One pump must blow up or empty a therapy glove; this block routes its air. Origin at the block's centre, z up.

Two solenoid valves, 11 x 29 mm, hang below at x -5.75 and 5.75, sealed by flat gaskets. Each has 2 mm ports at y -7.5, 0 and 7.5, and 2.2 x 16 mm screws at y ±11.8 with 10.6 mm grip. Suction serves both ports at y 7.5, delivery both at y -7.5. The glove joins the middle port at x -5.75, open air the other middle port, through a 10 x 2 mm silencer disc.

Pump tubes, 7 x 4 mm, come from +x; the glove's, same size, from -x. A 5 x 2.5 mm sensor tube on the glove's line leaves toward +y. A relief valve with a 3.4 x 4 mm spigot joins the delivery from -x. Two 4.8 mm posts at y ±18 carry the block, each with a 2.2 x 6.5 mm screw from above. Pressure peaks at 1.4 bar; 20,000 a year.

Ports in straight rows allow straight galleries. Suction and delivery each run from a barb at +x over both valves. Suction ends blind, and delivery opens into the relief valve's socket. The glove's line comes from -x and stops after the first valve. Moulding pins leave all these bores, so nothing is drilled or plugged afterwards.

The galleries are 4.6 mm round with a 2.4 mm bore. At 1.4 bar their 1.1 mm wall sees only 0.24 MPa, at the bore, so ABS is ample, and the relief valve can be cemented in.

They lie on a 24 x 30 mm plate, 2.6 mm thick, whose flat underside takes the gaskets. Bosses above it give the valve screws their thread. Ears with 0.8 mm deep seats drop over the two posts.

A 2 mm port would use only 3 mm² of the silencer. It therefore opens into a chamber 8.4 mm across and 2 mm deep, which spreads the air over 55 mm² of the disc. The sensor's branch leaves at x -11, through a gap cut in the plate.

CAD program (CadQuery, mm):

```python
"""Valve block."""

import math
import cadquery as cq

SENSOR_TUBE_D = 5
BARB_L = 6
BARB_LEAD = 0.9
BARB_NOSE = 3.4
BARB_STEM = 4.4
HOSE_BARB = 4.8
TUBE_BARB = 5.4
DUCT_BORE = 2.4
SENSOR_BARB, SENSOR_BORE = (3.5, 3, 2.2), 1.2  # crest, stem and nose
GLUE = 0.1
INNER_DRAFT = 0.55
BLOCK_L, BLOCK_T, DUCT_D, PORT_D, PORT_PITCH, EAR_Y, EAR_SEAT, POST_D = 24, 2.6, 4.6, 2, 7.5, 18, 0.8, 4.8
BLOCK_BARB_X, RELIEF_X, RELIEF_SPIGOT = BLOCK_L / 2 + 1, -17, 3.4
SOLENOID_L = 29
SOLENOID_SCREWS = 23.6
SOLENOID_X = {"pressure valve": -5.75, "vacuum valve": 5.75}
TAP_X, TAP_Y, TAP_D = -11, 5.5, 3.6  # the branch of the glove's line to the sensor
SILENCER_D, SILENCER_T, SILENCER_Z, PLENUM_D, PLENUM_H = 10, 2, 2.6, 8.4, 2  # the air spreads over 55 mm2 of the disc, and loses 0.03 bar in it


def barb_outline(start, crest=HOSE_BARB, stem=BARB_STEM, nose=BARB_NOSE):
    """Half outline of a barb along x; its nose starts under the bore of the hose."""
    return [(start, stem / 2), (start + 2.4, stem / 2), (start + 2.6, crest / 2), (start + BARB_L - BARB_LEAD, stem / 2), (start + BARB_L, nose / 2), (start + BARB_L, 0)]


def spun(outline):
    """The body that a half outline sweeps about x."""
    return cq.Workplane("XY").polyline(outline).close().revolve(360, (0, 0, 0), (1, 0, 0))


def cored(d, mouth, depth):
    """The hole that a drafted pin leaves, from its mouth on the x axis; a negative depth runs toward -x."""
    return spun([(mouth, 0), (mouth, d / 2), (mouth + depth, d / 2 - abs(depth) * math.tan(math.radians(INNER_DRAFT))), (mouth + depth, 0)])


def cone(bottom, top, height, x, y, z):
    """An upright cone on its bottom centre, by its radii."""
    return cq.Workplane(obj=cq.Solid.makeCone(bottom, top, height, cq.Vector(x, y, z)))


def block_galleries():
    """The bores that side cores leave: suction and delivery from +x, the glove's line and the relief valve's socket from -x, the sensor's branch from +y."""
    mouth, end = BLOCK_BARB_X + BARB_L, SOLENOID_X["pressure valve"] - PORT_D / 2 - 0.1
    socket = spun([(RELIEF_X, 0), (RELIEF_X, (RELIEF_SPIGOT + GLUE) / 2 + 0.03), (RELIEF_X + 4.5, RELIEF_SPIGOT / 2 + 0.03), (RELIEF_X + 4.5, 0.75), (end, 0.68), (end, 0)])
    return [
        cored(DUCT_BORE, mouth, end - mouth).translate((0, -PORT_PITCH, 0)),
        cored(DUCT_BORE, mouth, end - mouth).translate((0, PORT_PITCH, 0)),
        cored(DUCT_BORE, -mouth, mouth + end + PORT_D + 0.2),
        socket.translate((0, -PORT_PITCH, 0)),
        cored(SENSOR_BORE, TAP_Y + BARB_L, -TAP_Y - BARB_L).rotate((0, 0, 0), (0, 0, 1), 90).translate((TAP_X, 0, 0)),
    ]


def block_ports():
    """Three over each solenoid valve; the vacuum valve's middle one runs on to the silencer."""
    return (
        cq.Workplane("XY")
        .pushPoints([(x, y) for x in SOLENOID_X.values() for y in (-PORT_PITCH, 0, PORT_PITCH)])
        .circle(PORT_D / 2)
        .extrude(-BLOCK_T)
        .moveTo(SOLENOID_X["vacuum valve"], 0)
        .circle(PORT_D / 2)
        .extrude(SILENCER_Z)
    )


glove_x, room_x = SOLENOID_X.values()
barbed = [(BLOCK_BARB_X, DUCT_D / 2), *barb_outline(BLOCK_BARB_X, TUBE_BARB)]

ears = cq.Workplane("XY").slot2D(2 * EAR_Y + POST_D + 2.6, POST_D + 2.6, 90).extrude(-BLOCK_T)
tube_notch = (
    cq.Workplane("XY")
    .center(TAP_X, TAP_Y - 0.5 + SOLENOID_L / 2)
    .rect(SENSOR_TUBE_D + 0.5, SOLENOID_L)
    .extrude(-BLOCK_T)
)
body = (
    cq.Workplane("XY")
    .rect(BLOCK_L, SOLENOID_L + 1)
    .extrude(-BLOCK_T)
    .edges("|Z")
    .fillet(1.5)
    .union(ears)
    .cut(tube_notch)
)

duct = spun([(glove_x - DUCT_D / 2, 0), (glove_x - DUCT_D / 2, DUCT_D / 2), *barbed])
for y in (-PORT_PITCH, PORT_PITCH):
    body = body.union(duct.translate((0, y, 0)))
glove_duct = spun([(-glove_x - DUCT_D / 2, 0), (-glove_x - DUCT_D / 2, DUCT_D / 2), *barbed])
body = body.union(glove_duct.rotate((0, 0, 0), (0, 0, 1), 180))
relief = spun([(RELIEF_X, 0), (RELIEF_X, 2.8), (-BLOCK_L / 2, 2.8), (0.5 - BLOCK_L / 2, 2.55), (1.5 - BLOCK_L / 2, 2.55), (1.5 - BLOCK_L / 2, TAP_D / 2), (glove_x, TAP_D / 2), (glove_x, 0)])
body = body.union(relief.translate((0, -PORT_PITCH, 0)))
tap = spun([(0, 0), (0, TAP_D / 2), (TAP_Y, TAP_D / 2), *barb_outline(TAP_Y, *SENSOR_BARB)])
body = body.union(tap.rotate((0, 0, 0), (0, 0, 1), 90).translate((TAP_X, 0, 0)))

# the silencer lies on a ledge over its chamber
silencer_top = SILENCER_Z + SILENCER_T
silencer_seat = (
    cq.Workplane("XY", origin=(room_x, 0, SILENCER_Z))
    .circle((SILENCER_D + GLUE) / 2)
    .extrude(SILENCER_T)
)
body = (
    body.union(cone(SILENCER_D / 2 + 1.15, SILENCER_D / 2 + 1.05, silencer_top, room_x, 0, 0))
    .cut(silencer_seat)
    .cut(cone((SILENCER_D + GLUE) / 2, SILENCER_D / 2 + 0.35, 0.3, room_x, 0, silencer_top - 0.3))
    .cut(cone(PLENUM_D / 2 - 0.1, PLENUM_D / 2, PLENUM_H, room_x, 0, SILENCER_Z - PLENUM_H))
)

for x in (glove_x, room_x):
    for y in (-SOLENOID_SCREWS / 2, SOLENOID_SCREWS / 2):
        body = body.union(cone(2.4, 2.3, 3.4, x, y, 0))
        body = body.cut(cq.Workplane("XY", origin=(x, y, -5)).circle(0.88).extrude(10))

for y in (-EAR_Y, EAR_Y):
    body = body.cut(cone(POST_D / 2 + 0.3, POST_D / 2 + 0.05, EAR_SEAT, 0, y, -BLOCK_T))
    body = body.cut(cq.Workplane("XY", origin=(0, y, -BLOCK_T)).circle(1.2).extrude(BLOCK_T))

body = body.cut(block_ports())
for bore in block_galleries():
    body = body.cut(bore)

result = body
```
